An arch over the vine row ties the two halves of a tractor together, and this part is the outer wall of its hollow section. In mm, u is measured from the arch's middle and v up the arch from its feet. The wall is welded to the back of a 5 mm face plate whose edge runs through (682, 0), (682, 115) and (578, 519), mirrored on the other side. It ends on foot plates at v 0 that span u 322–686. A back plate closes the section 120 mm behind the face. A blocked wheel twists the crown by 3.8 kN m; the section there encloses 15,900 mm². Leads up to 20 mm thick turn from leg to crown near u ±380 and must be guided by hand, under screwed lids of 130 × 96 mm. Thin aerial leads leave at the middle. Yearly need: 120.

I make the whole outer wall from one 4 mm S355 strip, 120 mm wide and about 2.05 m long, laser-cut with its holes and folded six times. One strip needs no butt welds at the knees. It stands about 10 mm inside the face plate's edge at the legs, which leaves a ledge for the fillet weld.

The twist gives a shear flow of 3.8 × 10⁶ / (2 × 15,900) = 119 N/mm, or 30 MPa in 4 mm. Beside a 50 mm hole, 70 mm of the width is left, and the mean rises to 51 MPa. That allows a hand hole at u ±372, where the leads turn. The crown stays flat out to u ±465, so the lids lie on a plane face.

Under each lid the wall has four countersunk holes for M6 rivet nuts. A 30 mm hole at the middle takes the aerial leads in a grommet.

The part in build123d (millimetres):

```python
"""Outer band."""

import math
from build123d import *

AFT = (0, -1, 0)


def grid(us, vs):
    return [(u, v) for u in us for v in vs]


RIVET_HOLE = 9
RIVET_HEAD = 11
ARCH_DEEP = 120
BAND_T = 4
OUTER_BAND = [(672, 0), (672, 125), (608, 370), (465, 488)]
BAND_WAY = 30
HATCH_U = 372
HATCH_SCREWS = grid((-45, 45), (-33, 33))


def both_ways(half):
    """An outline that is symmetric about its second axis, from its right half."""
    return half + [(-p[0], *p[1:]) for p in reversed(half) if p[0]]


def moved_left(corners, distance, closed):
    """Corners (u, v) or (u, v, radius) of the path that runs parallel, so far to the left."""
    points, out = [Vector(*c[:2]) for c in corners], []
    for k, point in enumerate(points):
        before, after = (point - points[k - 1]).normalized(), (points[(k + 1) % len(points)] - point).normalized()
        if not closed:
            before, after = after if k == 0 else before, before if k == len(points) - 1 else after
        new = point + Vector(0, 0, 1).cross(before + after) * distance / (1 + before.dot(after))
        out.append((new.X, new.Y, *[r - distance * math.copysign(1, before.cross(after).Z) for r in corners[k][2:]]))
    return out


def outline(corners, inset=0):
    """A face from corners (u, v) or (u, v, radius)."""
    area = sum(a[0] * b[1] - b[0] * a[1] for a, b in zip(corners, corners[1:] + corners[:1]))
    corners = moved_left(corners if area > 0 else corners[::-1], inset, True)
    face = Face(Wire.make_polygon([c[:2] for c in corners]))
    for corner in corners:
        if len(corner) > 2:
            face = face.fillet_2d(corner[2], [face.vertices().sort_by_distance((*corner[:2], 0))[0]])
    return face


def bent_section(path, thickness, radius):
    """The section of a bent sheet. The path is one of its faces; the metal lies to the left of it."""
    turns = [(b[0] - a[0]) * (c[1] - b[1]) - (b[1] - a[1]) * (c[0] - b[0]) for a, b, c in zip(path, path[1:], path[2:])]
    near = [path[0], *[(*p, radius + thickness * (turn > 0)) for p, turn in zip(path[1:], turns)], path[-1]]
    return outline(near + moved_left(near, thickness, False)[::-1])


def turned(profile):
    """A solid of revolution about z from corners (diameter, z)."""
    with BuildPart() as part:
        with BuildSketch(Plane.XZ):
            add(outline([(c[0] / 2, *c[1:]) for c in profile]))
        revolve(axis=Axis.Z)
    return part.part


def drills(diameter, depth, points, into):
    """Cutters for holes that start at the points and go the way 'into'."""
    return [Solid.make_cylinder(diameter / 2, depth, Plane(origin=p, z_dir=into)) for p in points]


def rivet_holes(points, into):
    """Cutters for the countersunk holes of rivet nuts."""
    hole = turned([(0, 0), (RIVET_HEAD, 0), (RIVET_HOLE, (RIVET_HEAD - RIVET_HOLE) / 2), (RIVET_HOLE, 5), (0, 5)])
    return [Plane(origin=p, z_dir=into) * hole for p in points]


top = OUTER_BAND[-1][1]
with BuildPart() as band:
    extrude(bent_section(both_ways(OUTER_BAND), BAND_T, 8), amount=ARCH_DEEP / 2, both=True)
    add(drills(BAND_WAY, BAND_T, [(0, top, 0)], AFT), mode=Mode.SUBTRACT)
    for u in (-HATCH_U, HATCH_U):
        add(drills(50, BAND_T, [(u, top, 0)], AFT), mode=Mode.SUBTRACT)
        add(rivet_holes([(u + a, top, b) for a, b in HATCH_SCREWS], AFT), mode=Mode.SUBTRACT)

result = band.part
```
